At the mouth of an effusion cell the graphite nozzle ends in a rim that looks straight at the chamber's cold shroud, and it loses heat just where vapour must not condense. A cover is needed to cut that loss. The rim is 53.2 mm across and 4 mm thick, with edges broken by 0.5 mm; the mouth's chamfer ends at 41 mm, and the beam inside it must stay clear. Three 2.9 mm holes at radius 23 mm, 120° apart, take the rim's own M2.5 screws, which have 4.5 mm heads. The cell enters a port of 60 mm bore. The rim runs at up to 900 °C in ultra-high vacuum, and the cover comes off at every refill. It carries no load beyond the screws' clamping. Output is 40 cells a year, one cover each.

Bare graphite radiates strongly. The rim's face and edge measure 15.7 cm², and at 900 °C they would lose about 135 W (107 kW/m² × 0.8). Bright tantalum, with an emissivity near 0.2, loses at most a quarter of that, and it stands the heat in vacuum.

The shield is a shallow cap of 0.3 mm tantalum, spun over a simple former and then drilled. A former is cheap enough for 40 a year. The 4 mm skirt covers the rim's whole edge with 0.1 mm play a side. At 54 mm across, the cap still has 3 mm all round in the port.

Spinning needs a round corner. Its inside radius of 0.6 mm fits over the rim's broken edge, so the cap lies flat. The 41 mm opening ends where the mouth's chamfer does and stays out of the beam. Three 2.9 mm holes put it under the rim's own screws, so a refill has no extra fasteners.

CAD program (OpenSCAD, mm):

```openscad
// Lip shield. A bright cap that keeps the rim's heat in; the face that lies on the rim is z = 0.

$fn = 192;

LIP_SHIELD_D = 54;
LIP_SHIELD_T = 0.3;
LIP_SHIELD_R = 0.6;
RIM_T = 4;
MOUTH_D = 39;
MOUTH_CHAMFER = 1;
LIP_SHIELD_BORE = MOUTH_D + 2 * MOUTH_CHAMFER;
RIM_SCREW_R = 23;
RIM_HOLE = 2.9;

function circle_of(r, n, start = 0) =
    [for (k = [0 : n - 1]) r * [cos(start + 360 * k / n), sin(start + 360 * k / n)]];

// Points on an arc about c, from angle a to angle b.
function arc(c, r, a, b, steps = 24) =
    [for (k = [0 : steps]) c + r * [cos(a + (b - a) * k / steps), sin(a + (b - a) * k / steps)]];

RIM_SCREWS = circle_of(RIM_SCREW_R, 3);

module holes(d, places) {
    for (p = places)
        translate(p) cylinder(d = d, h = 400, center = true);
}

inside = LIP_SHIELD_D - 2 * LIP_SHIELD_T;
bend = [inside / 2 - LIP_SHIELD_R, LIP_SHIELD_R];  // centre of both corner radii

// The half section, as (radius, z) points.
module section() {
    polygon(concat(
        [[LIP_SHIELD_BORE / 2, -LIP_SHIELD_T]],
        arc(bend, LIP_SHIELD_R + LIP_SHIELD_T, -90, 0),
        [[LIP_SHIELD_D / 2, RIM_T], [inside / 2, RIM_T]],
        arc(bend, LIP_SHIELD_R, 0, -90),
        [[LIP_SHIELD_BORE / 2, 0]]
    ));
}

module shield() {
    difference() {
        rotate_extrude() section();
        holes(RIM_HOLE, RIM_SCREWS);
    }
}

shield();
```
